If a photocell fails, a pallet could run past the point where it should turn off a chain line. This part stops it. Pallets are 1,100 mm square, weigh up to 1,000 kg and arrive at 0.21 m/s with their undersides 610 or 635 mm over the floor. The stop face must be 600 mm from the middle of the turning point, which lets a pallet go 50 mm too far at most.

Two upright steel plates, 12 mm thick, carry it. Their tops are 665 mm over the floor and reach from 605 to 660 mm from that middle. In one position the plates' middles are 1,022 mm apart, in the other 800 mm; one part must fit both. The chains drag on under a stopped pallet and push with about 3 kN. 40 a year.

I use a length of 60 x 60 x 3 mm square tube in S235, sawn square and welded on top of the two plates. Its 60 mm depth runs from the stop face at 600 mm to the plates' back edge at 660 mm. It meets even the higher pallet 30 mm above its underside, over the bottom boards.

The length is 1,040 mm. The wider pair of plates measures 1,034 mm over all, so 3 mm remain at each end for the weld. Without holes, the same piece also fits the pair at 800 mm.

With the chains' 3 kN in the middle of 1,022 mm, the bar bends by 0.77 kN m, about 65 MPa. An arriving pallet also brings 0.5 x 1,000 x 0.21² = 22 J. How much of that the wood absorbs is uncertain, so the impact is to be tested with a rated pallet.

CAD program (FreeCAD, mm):

```python
"""Line stop bar. It is drawn upright, from the middle of one end at the origin; in place it lies level across the pallets' way."""

import FreeCAD as App
import Part
from FreeCAD import Vector

LEG = (60, 60, 3)
LINE_STOP_L = 1040


def rounded_block(w, h, length, radius):
    """A block along z, centred on the axis, with its long edges rounded."""
    block = Part.makeBox(w, h, length, Vector(-w / 2, -h / 2, 0))
    long_edges = [e for e in block.Edges if e.BoundBox.ZLength > length / 2]
    return block.makeFillet(radius, long_edges)


def bar(w, h, wall, length):
    """A hollow section to EN 10219."""
    outside = rounded_block(w, h, length, 2 * wall)
    inside = rounded_block(w - 2 * wall, h - 2 * wall, length, wall)
    return outside.cut(inside)


result = bar(*LEG, LINE_STOP_L)
Part.show(result)
```
